- Closes the open top of a table-top control box that holds a circuit board and a small gear motor. One is needed a year.
- The box measures 137 x 100 mm outside, with 1.5 mm corner radii and 2.4 mm walls.
- Corner posts, 10 mm square, carry M3 threads 4 mm deep, flush with the rim. From the front left corner they lie at (7, 7), (130, 7), (7, 93) and (130, 93).
- M3 x 6 button-head screws are in stock.
- The box takes up to 10 W, part of which turns to heat inside, so air must pass.
- Visitors stand at the table: no finger may get in.
- Indoors; no load but a resting hand.

A flat cover with holes is all this asks, so it is laser-cut from 2 mm acrylic, to the box's own outline of 137 x 100 with 1.5 mm corners. The thickness suits the screws: 6 mm less 2 leaves 4 mm, the full depth of the threads.

The screw holes are 3.8 mm, which leaves 0.4 mm all round an M3 screw for the scatter of the threads in the posts.

Air passes through 44 slots of 2.5 x 8 mm, about 820 mm² in all. At 2.5 mm wide they keep fingers out. They lie in two rows, centred 8 mm in from the front and back edges, at 5 mm pitch, so the bars between them are as wide as the slots. Each row stops 2.75 mm short of the corner posts, so every slot opens into the box and none is blocked.

The part in build123d (millimetres):

```python
"""Lid."""

from build123d import *

M3_LOOSE = 3.8
BOX_L = 137
BOX_W = 100
BOX_INSET = 7
LID_T = 2
BOX_POSTS = [(x, y) for x in (BOX_INSET, BOX_L - BOX_INSET) for y in (BOX_INSET, BOX_W - BOX_INSET)]
VENT_W, VENT_L, VENT_PITCH, VENTS, VENT_INSET = 2.5, 8, 5, 22, 8
CUT = Mode.SUBTRACT


def vents():
    return [(BOX_L / 2 + (k - (VENTS - 1) / 2) * VENT_PITCH, y) for y in (VENT_INSET, BOX_W - VENT_INSET) for k in range(VENTS)]


with BuildPart() as lid:
    with BuildSketch():
        with Locations((BOX_L / 2, BOX_W / 2)):
            RectangleRounded(BOX_L, BOX_W, 1.5)
        with Locations(*vents()):
            SlotOverall(VENT_L, VENT_W, rotation=90, mode=CUT)
        with Locations(*BOX_POSTS):
            Circle(M3_LOOSE / 2, mode=CUT)
    extrude(amount=LID_T)

result = lid.part
```
